At the fan end of a 370 W motor, the rotor needs a bearing support that also closes the frame and carries the fan's cowl. Zero is the joint with the frame; plus is toward the fan.

- Frame: 110 mm bore, 118 mm outside, four M5 bolts on 128.
- Bearing: 15 x 35 x 11, from 12 to 23 mm. A wave washer behind it, 1.7 mm high when squeezed, presses it forward with 60 N.
- Seal: 15 x 26 x 7, from 26 to 33 mm.
- Fan: from 35 mm on. Its air must pass this part to reach the frame's fins.
- Cowl: 69.5 mm inside radius, with four radial M4 screws at 5 mm, each 7 degrees beside a frame bolt.
- End winding: 49 mm radius, ending at -2.5 mm.
- Air gap of the rotor: 0.3 mm.
- Hosed down regularly. We buy 4,000 a year.

This shield has to centre the rotor and keep out of the fan's way.

**Centring.** The 110 mm spigot and the 35 mm bearing seat both open toward the frame, so they are turned in one holding. Any error between them would go straight into the 0.3 mm air gap. The seat is 13.7 mm deep: 11 for the bearing, 1.7 for the squeezed washer and 1 to spare in front.

**Air.** The body is 59 mm in radius inside a 69.5 mm cowl, which leaves a 10.5 mm ring for the air, broken only at four places. There the lug for the frame's bolt and the boss for the cowl's screw stand side by side and share one obstruction.

**Sealing.** The seal's bore opens toward the fan, with a 20 degree lead-in, so the seal goes in from outside. The M4 threads are blind.

**Making.** A380, die-cast, machined and painted; 4,000 a year pays for the die. The end wall is about 3.5 mm thick, as the bearing load is small.

The part in FreeCAD (millimetres):

```python
"""Rear shield. z runs from the motor's mounting face toward the fan; the joint with the frame, the brief's zero, is at z = 146."""

import FreeCAD as App
import Part
from FreeCAD import Vector
from math import cos, radians, sin, tan

STOCK, EDGE = 0.5, 0.4  # machining stock on die castings; chamfer of turned edges
PLAY = 0.04
SEAL_LEAD = 1
PITCH = {3: 0.5, 4: 0.7, 5: 0.8, 6: 1, 8: 1.25, 16: 1.5, 20: 1.5}
BALL = {6004: (20, 42, 12), 6005: (25, 47, 12), 6010: (50, 80, 16), 6201: (12, 32, 10), 6202: (15, 35, 11), 6203: (17, 40, 12)}  # ISO 15
ORIGIN, UP = Vector(0, 0, 0), Vector(0, 0, 1)


def polar(radius, angle):
    return radius * cos(radians(angle)), radius * sin(radians(angle))


def circle_of(d, count, start, z):
    return [Vector(*polar(d / 2, start + 360 * k / count), z) for k in range(count)]


FRAME_END = 146
BARREL_R = 59
LUG_CIRCLE = 128
LUG = 8
CORE_D = 110
ROTOR_BEARINGS = (8, 158)
WAVE_HIGH = 1.7
REAR_SEAT, REAR_END = ROTOR_BEARINGS[1] + BALL[6202][2] + WAVE_HIGH, 179
COWL_R = 69.5
COWL_SCREW_Z = 151
COWL_SCREW_AT = -7
# holes: places, way, d, depth, thread (the tapped length)
LUG_HOLES = (circle_of(LUG_CIRCLE, 4, 0, FRAME_END), UP, 5.5, LUG + 1, 0)


def corner(points, k):
    """A corner, the directions to its neighbours and half the angle between them."""
    before, here, after = (Vector(*points[i % len(points)][:2], 0) for i in (k - 1, k, k + 1))
    back, ahead = (before - here).normalize(), (after - here).normalize()
    return here, back, ahead, back.getAngle(ahead) / 2


def outline(points):
    """A face through the points; a third number rounds that corner (any but the first)."""
    edges, last = [], Vector(*points[0][:2], 0)
    for k in range(1, len(points) + 1):
        p = points[k % len(points)]
        if len(p) == 3:
            radius = p[2]
            here, back, ahead, half = corner(points, k)
            start, end = here + back * (radius / tan(half)), here + ahead * (radius / tan(half))
            middle = here + (back + ahead).normalize() * (radius / sin(half) - radius)
            edges += [Part.LineSegment(last, start).toShape(), Part.Arc(start, middle, end).toShape()]
            last = end
        else:
            here = Vector(p[0], p[1], 0)
            edges.append(Part.LineSegment(last, here).toShape())
            last = here
    return Part.Face(Part.Wire(edges))


def revolved(points):
    """The solid of a section (r, z), turned about the z axis."""
    return outline(points).rotated(ORIGIN, Vector(1, 0, 0), 90).revolve(ORIGIN, UP, 360)


def tapered(points, z, height, taper):
    """The solid that rises from a convex outline at z, with drafted sides."""
    inset, top = height * tan(radians(taper)), []
    for k, p in enumerate(points):
        here, back, ahead, half = corner(points, k)
        moved = here + (back + ahead).normalize() * (inset / sin(half))
        top.append((moved.x, moved.y, *(radius - inset for radius in p[2:])))
    return Part.makeLoft([outline(points).OuterWire.translated(Vector(0, 0, z)),
                          outline(top).OuterWire.translated(Vector(0, 0, z + height))], True, True)


def steps(z, *rows, bore=False):
    """The profile (r, z) of diameters in a row, each (d, where it ends), with chamfers on the edges that stand out; a cone also has the d at its end."""
    along, out, points = EDGE if rows[-1][1] > z else -EDGE, -1 if bore else 1, []
    before = rows[0][0] - 2 * out
    for (d, end, *cone), after in zip(rows, [*(row[0] for row in rows[1:]), rows[-1][0] - 2]):
        last = cone[0] if cone else d
        points += [(d / 2 - out * EDGE, z), (d / 2, z + along)] if out * (d - before) > 4 * EDGE and not cone else [(d / 2, z)]
        points += [(d / 2, end - along), (d / 2 - EDGE, end)] if d - after > 4 * EDGE and not (bore or cone) else [(last / 2, end)]
        z, before = end, last
    return list(dict.fromkeys(points))


def lead_in(d, mouth, deep):
    """The row of a bore's 20 degree lead-in."""
    return d + 2 * abs(deep) * tan(radians(20)), mouth + deep, d


def seal_mouth(d, mouth, way):
    return steps(mouth, lead_in(d, mouth, way * SEAL_LEAD), bore=True)


def spigot(inner, d, end, face, rim):
    """The profile over a spigot's end, along it and out across the face that it stands on."""
    r = (d - PLAY) / 2
    return [(inner, end), (r - EDGE, end), (r, end + (EDGE if face > end else -EDGE)), (r, face), (rim, face)]


def within(profile):
    """All between a profile and its axis: a shaft, or the room of a bore."""
    return revolved([(0, profile[0][1]), *profile, (0, profile[-1][1])])


def beyond(profile):
    """The stock outside a spigot's profile."""
    (r0, z0), (r1, z1) = profile[0], profile[-1]
    z = z0 + (2 if z0 > z1 else -2)
    return revolved([(r0, z), *profile, (r1, z)])


def drilled(*groups):
    """The room of holes: threads at their major diameter, the core drill beyond."""
    room = []
    for places, way, d, depth, thread in groups:
        drills = [(d, thread), (d - PITCH[d], depth)] if thread else [(d, depth)]
        for place in places:
            room += [Part.makeCylinder(size / 2, deep + STOCK, place - way * STOCK, way) for size, deep in drills]
    return room


REAR_TURNED, REAR_BORED = spigot(50, CORE_D, FRAME_END - 3, FRAME_END, 71), steps(157, (BALL[6202][1], REAR_SEAT), (26, REAR_END + 1), bore=True)
REAR_MOUTH = seal_mouth(26, REAR_END, -1)
COWL_TAPS = [([Vector(*polar(COWL_R, a), COWL_SCREW_Z)], Vector(*polar(-1, a), 0), 4, 11, 9.5) for a in range(COWL_SCREW_AT, 353, 90)]


def rear_shield_casting():
    joint = FRAME_END - STOCK
    height = LUG + STOCK
    shield = revolved([(12.4, REAR_END), (21.5, REAR_END, 1), (22.5, 166, 2), (52, 163, 4), (58.6, 155), (BARREL_R, joint), (55.6, joint), (55.4, joint - 3), (52.5, joint - 3),
                       (52, 155, 3), (48, 160, 3), (22.3, 162.5, 1.5), (22, 157), (17.2, 157), (16.9, REAR_SEAT - STOCK), (12.7, REAR_SEAT - STOCK)])
    lug = tapered([(55, -6), (68.8, -5, 3.5), (68.8, 5, 3.5), (55, 6)], joint, height, 1.5)
    # bosses for the cowl's screws
    r0, r1 = LUG_CIRCLE / 2 - 9, LUG_CIRCLE / 2 + 9
    boss = tapered([(r0, -4.2), (r1, -4.2), (r1, 4.2), (r0, 4.2)], joint, height, 0.6)
    boss = boss.common(Part.makeCone(COWL_R, COWL_R - height * tan(radians(0.6)), height, Vector(0, 0, joint)))
    lugs = [lug.rotated(ORIGIN, UP, a) for a in range(0, 360, 90)]
    bosses = [boss.rotated(ORIGIN, UP, COWL_SCREW_AT + a) for a in range(0, 360, 90)]
    return shield.multiFuse(lugs + bosses).removeSplitter()


shield = rear_shield_casting()
for tool in [beyond(REAR_TURNED), within(REAR_BORED), within(REAR_MOUTH), *drilled(LUG_HOLES, *COWL_TAPS)]:
    shield = shield.cut(tool)

result = shield.removeSplitter()
Part.show(result)
```
